The crank of our clothes airer needs a handle that turns in the hand. One each, 20,000 a year.

It runs on a fixed steel pin that stands out from the crank. From the crank's face, the pin's shank is 7.8 mm in diameter up to 46 mm; then comes a head, 13.6 mm across and 4 mm thick, ending at 50 mm. The crank's end boss is 15 mm across, and the two should look as if they belong together. The handle goes over the pin before the pin is screwed in, and the head has to keep it on without showing as a step.

Wet or soapy hands push with 30 N normally and 100 N at worst, anywhere along it. It mustn't bind or rattle badly, and it gets no oil.

A moulded ABS sleeve, 50 mm long, covers the pin completely. It starts at the boss's 15 mm, narrows to a waist of about 13 mm for thumb and finger, and swells to 19.5 mm at the end, so a soapy hand does not slide off.

It bears in two places as far apart as possible: an 8 mm bore over the first 8 mm of the shank, and a 14 mm recess round the pin's head. A push anywhere along it then falls between or on the two bearings. Play is 0.2 mm on the shank and 0.4 mm round the head.

The recess floor sits 0.4 mm short of the head when the handle is centred, with as much play at the crank's face. The head is sunk level with the end to within that play.

Between the bearings the bore widens as a cone and follows the outside, so the walls stay between about 2.4 and 3.5 mm and don't sink. The waist means that the mould parts along the axis.

The part in CadQuery (millimetres):

```python
"""Grip."""

from math import radians, tan
import cadquery as cq

DRAFT = 1
HUB_D = 15
GRIP_L, GRIP_D, GRIP_NECK, GRIP_NECK_Z = 50, 19.5, 12.5, 6
GRIP_BORE = 8
PIN_RECESS = 14
PIN_HEAD_H = 4
GRIP_PLAY = 0.4  # at each end, and round the head


def lean(depth, angle=DRAFT):
    """How far a drafted wall leans over its depth."""
    return depth * tan(radians(angle))


floor = GRIP_L - PIN_HEAD_H - 2 * GRIP_PLAY
waist, swell, tip = (GRIP_NECK / 2, GRIP_NECK_Z), (GRIP_D / 2, GRIP_L - PIN_HEAD_H), (GRIP_D / 2, GRIP_L)
outline = cq.Sketch().polygon(
    [(0, 0), (HUB_D / 2, 0), (HUB_D / 2, 1.5), waist, swell, tip, (0, GRIP_L), (0, 0)]
)
for corner, radius in ((waist, 15), (swell, 15), (tip, 1.5)):
    outline = outline.vertices(cq.selectors.NearestToPointSelector((*corner, 0))).fillet(radius).reset()
grip = cq.Workplane("XZ").placeSketch(outline).revolve(360, (0, 0, 0), (0, 1, 0))

# It runs on the pin's shank at the neck and on the pin's head at the end
bore = (
    cq.Workplane("XZ")
    .polyline([(0, 0), (GRIP_BORE / 2, 0), (GRIP_BORE / 2, GRIP_BORE), (PIN_RECESS / 2 - 0.8, floor),
               (PIN_RECESS / 2, floor), (PIN_RECESS / 2 + lean(PIN_HEAD_H), GRIP_L), (0, GRIP_L)])
    .close()
    .revolve(360, (0, 0, 0), (0, 1, 0))
)

result = grip.cut(bore)
```
